A servo turns a robot's head through a pair of gears. Design the large one, on the neck; the pinion will be cut to suit your teeth. We make 150 robots a year, with one such gear in each.

Datum is the neck's axis. The servo's axis is parallel, 52 mm away. The servo turns 180 degrees in all and stalls at 2 N m; the head needs 130 degrees between its hard stops.

The neck's spindle has a 27.95 mm seat below a 42 mm flange. The flange has three M3 threads on a 35 mm circle, at 60, 180 and 300 degrees from the line to the servo. M3 × 20 screws come from below, first through a 3 mm stop plate. Between plate and flange there is 8 mm.

Three 12 mm posts stand round the neck at radius 41. The gear runs indoors beside microphones, and nobody will grease it.

Quiet running without grease points to plastic, and at this light, slow duty acetal can run on acetal. At 150 a year a mould isn't worth having, so the blank is turned, bored, drilled and hobbed.

The servo's 180 degrees must cover 130 at the head, so the ratio may not exceed 1.38. I take module 1 with 56 teeth here and 48 on the pinion: (56 + 48) / 2 = 52 mm between axes. The ratio of 1.17 uses 152 degrees of the servo, and leaves room to set its centre.

The tips are 58 mm across. At a radius of 29 they pass the posts, which begin at 35.

At stall the gear carries 2 × 1.17 = 2.3 N m, or 83 N at the pitch circle. Over the full 8 mm width that is about 83 / (8 × 1 × 0.41) = 25 MPa at the tooth root, which acetal bears.

Teeth are cut 0.1 mm thin for backlash. The 28 mm bore centres on the seat, and three 3.4 mm holes pass the screws.

The model, in CadQuery:

```python
"""Pan gear."""

import math
import cadquery as cq

CLEAR = {3: 3.4, 4: 4.5, 5: 5.5, 6: 6.6, 8: 9, 10: 10.5}
GEAR_SEAT = 28
SPINDLE_PCD = 35
SPINDLE_SCREWS = (60, 180, 300)
MODULE = 1
GEAR_TEETH = 56
GEAR_T = 8
BACKLASH = 0.1


def sin(angle):
    return math.sin(math.radians(angle))


def cos(angle):
    return math.cos(math.radians(angle))


def ring_of(radius, angles):
    return [(radius * cos(a), radius * sin(a)) for a in angles]


SPINDLE_HOLES = ring_of(SPINDLE_PCD / 2, SPINDLE_SCREWS)
teeth = GEAR_TEETH
bore = GEAR_SEAT
screws = SPINDLE_HOLES

pitch = MODULE * teeth / 2
base, root, tip = pitch * cos(20), pitch - 1.25 * MODULE, pitch + MODULE


def involute(r):
    return math.tan(math.acos(min(base / r, 1))) - math.acos(min(base / r, 1))


def flank(radius, side, turn=0):
    half = (math.pi * MODULE / 2 - BACKLASH) / (2 * pitch) + involute(pitch) - involute(radius)
    return ring_of(radius, [turn + side * math.degrees(half)])[0]


step = 360 / teeth
outline = cq.Workplane("XY").moveTo(*flank(root, -1))
for i in range(teeth):
    turn = i * step
    outline = (
        outline
        .threePointArc(flank(pitch, -1, turn), flank(tip, -1, turn))
        .lineTo(*flank(tip, 1, turn))
        .threePointArc(flank(pitch, 1, turn), flank(root, 1, turn))
        .threePointArc(ring_of(root, [turn + step / 2])[0], flank(root, -1, turn + step))
    )

gear = (
    outline.close()
    .pushPoints([(0, 0)]).circle(bore / 2)
    .pushPoints(screws).circle(CLEAR[3] / 2)
    .extrude(GEAR_T)
)

result = gear
```
